A 5.2 kg battery slides into a mobile robot from behind, and this piece keeps it there and also carries the block of charging contacts that meets the dock. Seen from behind, with the datum midway between its two M5 fixing points, these lie 92 mm to each side in rail ears that are flush with the battery's rear face; the battery is 150 mm wide and reaches from 13 mm below to 89 mm above the datum, and its plugs start 66 mm above it. The contact block is 36 mm square, is centred 21 mm above the datum, and has two M4 threads in its back, 24 mm apart on a level line. A hard knock throws the battery back with 255 N (5 g), the rear face must stay free of anything that could dig into the battery, and 1,000 are needed a year.

One flat plate can do both jobs, because ears and battery face lie in one plane. It is laser-cut from 4 mm S355 and zinc plated, with no bends.

The bar is 204 x 22 mm, with 5.5 mm holes 184 mm apart for the M5 screws. A tab 44 mm wide rises from its middle behind the contact block and ends 39 mm above the datum, well under the plugs.

The weakest section is beside the tab, 70 mm from a screw. Taking the whole knock at the middle, it sees 127.5 × 70 = 8.9 N·m on 22 × 4² / 6 = 58.7 mm³. That is 152 MPa against a yield of 355 MPa.

The contact block's two screws enter from the battery's side, so their holes are countersunk there and the heads lie flush. All corners are rounded to 4 mm, including the two where the tab meets the bar and the stress gathers.

The part in CadQuery (millimetres):

```python
"""Battery clamp. Its two M5 screws draw the battery forward against foam pads at the front ends of its rails, and its tab carries the charging contacts.

The origin is the datum, on the battery's rear face: y is up, and z points backward, away from the battery.
"""

import cadquery as cq

WALL = 3
CLEAR = {3: 3.4, 4: 4.5, 5: 5.5, 6: 6.6, 8: 9}
SKIRT_Z = 22
DOCK_Z = 97
CHASSIS_Z = SKIRT_Z + WALL
CHASSIS_T = 12
FLOOR_Z = CHASSIS_Z + CHASSIS_T
CLAMP_BAR, CLAMP_T, CLAMP_Y, CLAMP_Z, CLAMP_TAB = (204, 22), 4, 92, 39, 44  # the tab carries the charging contacts
CONTACT_SIDE = 36
CONTACT_SPREAD = 12


def sunk_hole(work, size, depth):
    """Cuts a hole for an ISO 10642 screw at the current locations."""
    return work.cskHole(CLEAR[size], 2 * 1.12 * size, 90, depth)


CONTACT_Y = DOCK_Z - FLOOR_Z - CLAMP_Z

tab = cq.Workplane("XY").center(0, CONTACT_Y).rect(CLAMP_TAB, CONTACT_SIDE).extrude(CLAMP_T)

clamp = (
    cq.Workplane("XY")
    .rect(*CLAMP_BAR)
    .extrude(CLAMP_T)
    .union(tab)
    .edges("|Z")
    .fillet(4)
    .faces(">Z")
    .workplane(origin=(0, 0, 0))
    .rarray(2 * CLAMP_Y, 1, 2, 1)
    .hole(CLEAR[5])
)
clamp = sunk_hole(
    clamp.faces("<Z").workplane(origin=(0, CONTACT_Y, 0)).rarray(2 * CONTACT_SPREAD, 1, 2, 1),
    4,
    CLAMP_T,
)

result = clamp
```
